Datum: the face that seats on the chamber wall, x outward along the valve's axis; mm.
- Housing of a hand valve that joins a vacuum chamber to either of two hoses, or to neither.
- Wall: hole 13.5, 6 thick; O-ring 14 x 2 under the seating face; a G1/4 nut 12 thick inside; a socket for a hexagon 21 across flats, 1.2 deep.
- Turning plug: taper 1 in 10, 17.4 across at x 36.5, ending at x 16. Its side hole, 5 across, is at x 28. Its stem's O-ring runs at x 38.5 in a bore of 17.4.
- Screwed collar: M22 x 1.5, x 40 to 47.5; a 20 N spring pushes against it.
- Hoses: 8 bore, one to the front and one to the rear, at x 28. Pushing one on takes about 45 N.
- No passage under 4. Full vacuum, water vapour, 5 to 40 °C.
- 3,000 a year.

The seat and the passages are all round, so polypropylene moulded round core pins makes it in one piece, with the plug's seat straight from a polished pin.

The spigot is G1/4 and 18 long: 6 through the wall and 12 in the nut. Its bore is at least 6.5. The barbs stand opposite each other at x 28, with three crests of 9.5 for the 8 mm hose. Their passages taper for the pins, from 5.45 at the tip to about 4.7 at the seat.

The barrel is 23 across, which leaves 2.8 of wall at the wide end of the taper. Behind the hexagon I neck it to 12, to avoid a thick lump, and cross it with ribs 4 thick. Pushing on a hose bends the neck with 45 x 25 = 1,100 N·mm. The ribs bring that from about 7 MPa to under 4.

The spigot's slide unscrews, so no parting line crosses the face on the O-ring.

CAD program (build123d, mm):

```python
"""Valve body."""

from build123d import *

DRAFT = 1
G14_D = 13.16
SPIGOT_L, SPIGOT_BORE, HEX_AF, HEX_D, HEX_T = 18, 6.5, 21, 23, 3
NECK_D, NECK_L, BARREL_D, BARREL_END = 12, 11, 23, 39
NECK_RIB = 4  # stout enough for the push of a hose
THREAD_D = 22
THREAD_END = 47.5
SEAT_FROM = 14
SEAT_TO = 36.5
SEAT_D = 17.4
SEAT_TAPER = 0.1
BARB_X, BARB_ROOT_D, BARB_ROOT_L, BARB_L, BARB_BORE = 28, 13.5, 24, 46, 5
BARB_CREST, BARB_WAIST, BARB_TIP, BARB_COUNT, BARB_PITCH = 9.5, 8.5, 7.4, 3, 6  # for vacuum hose of 8 bore


def hexagon(play=0):
    """The hexagon of the fittings, with turned corners."""
    with BuildSketch() as outline:
        RegularPolygon((HEX_AF + play) / 2, 6, major_radius=False, rotation=30)
        Circle((HEX_D + play) / 2, mode=Mode.INTERSECT)
    return outline.sketch


def turned(*profile):
    """A solid of revolution about x, from (x, diameter) corners."""
    with BuildPart() as solid:
        with BuildSketch():
            Polygon(*[(x, d / 2) for x, d in profile], align=None)
        revolve(axis=Axis.X)
    return solid.part


def spigot(head):
    """A G1/4 spigot under a hexagon."""
    with BuildPart() as fitting:
        with BuildSketch(Plane.YZ):
            add(hexagon())
        extrude(amount=head, taper=DRAFT)
        add(turned((-SPIGOT_L, 0), (-SPIGOT_L, G14_D - 1.6), (0.8 - SPIGOT_L, G14_D), (0, G14_D), (0, 0)))
    return fitting.part


def seat_d(x):
    return SEAT_D - SEAT_TAPER * (SEAT_TO - x)


def valve_bore():
    return turned((SEAT_FROM, 0), (SEAT_FROM, seat_d(SEAT_FROM)), (SEAT_TO, SEAT_D), (THREAD_END - 1, SEAT_D), (THREAD_END, SEAT_D + 1), (THREAD_END, 0))


teeth = [(BARB_L - k * BARB_PITCH + rise, d) for k in range(BARB_COUNT, 0, -1) for rise, d in ((0, BARB_WAIST), (0.2, BARB_CREST))]
barb = turned((0, 0), (0, BARB_ROOT_D + 1), (BARB_ROOT_L - 1, BARB_ROOT_D), (BARB_ROOT_L, BARB_CREST), *teeth, (BARB_L - 1.5, BARB_WAIST + 0.2), (BARB_L, BARB_TIP), (BARB_L, 0))
passage = turned((0, 0), (0, BARB_BORE - 0.4), (BARB_L, BARB_BORE + 0.45), (BARB_L, 0))
ways = [Location((BARB_X, 0, 0), (0, 0, turn)) for turn in (90, -90)]
with BuildPart() as valve:
    add(spigot(HEX_T))
    add(turned((0, 0), (0, HEX_AF - 0.4), (HEX_T, HEX_AF - 0.4), (HEX_T + 0.4, NECK_D), (NECK_L - 0.4, NECK_D), (NECK_L, BARREL_D - 2), (NECK_L + 1, BARREL_D),
               (BARREL_END - 0.1, BARREL_D), (BARREL_END, THREAD_D), (THREAD_END - 0.8, THREAD_D), (THREAD_END, THREAD_D - 1.6), (THREAD_END, 0)))
    with BuildSketch(Plane.YZ.offset(HEX_T)):
        Rectangle(HEX_AF - 1, NECK_RIB)
        Trapezoid(NECK_RIB + 0.4, HEX_AF / 2 - 0.5, 90 - DRAFT, align=(Align.CENTER, Align.MIN))
        mirror(about=Plane.XZ)
    extrude(amount=NECK_L - HEX_T)
    with Locations(*ways):
        add(barb)
        add(passage, mode=Mode.SUBTRACT)
    add(valve_bore(), mode=Mode.SUBTRACT)
    add(turned((-SPIGOT_L, 0), (-SPIGOT_L, SPIGOT_BORE + 0.6), (SEAT_FROM, SPIGOT_BORE), (SEAT_FROM, 0)), mode=Mode.SUBTRACT)

result = valve.part
```
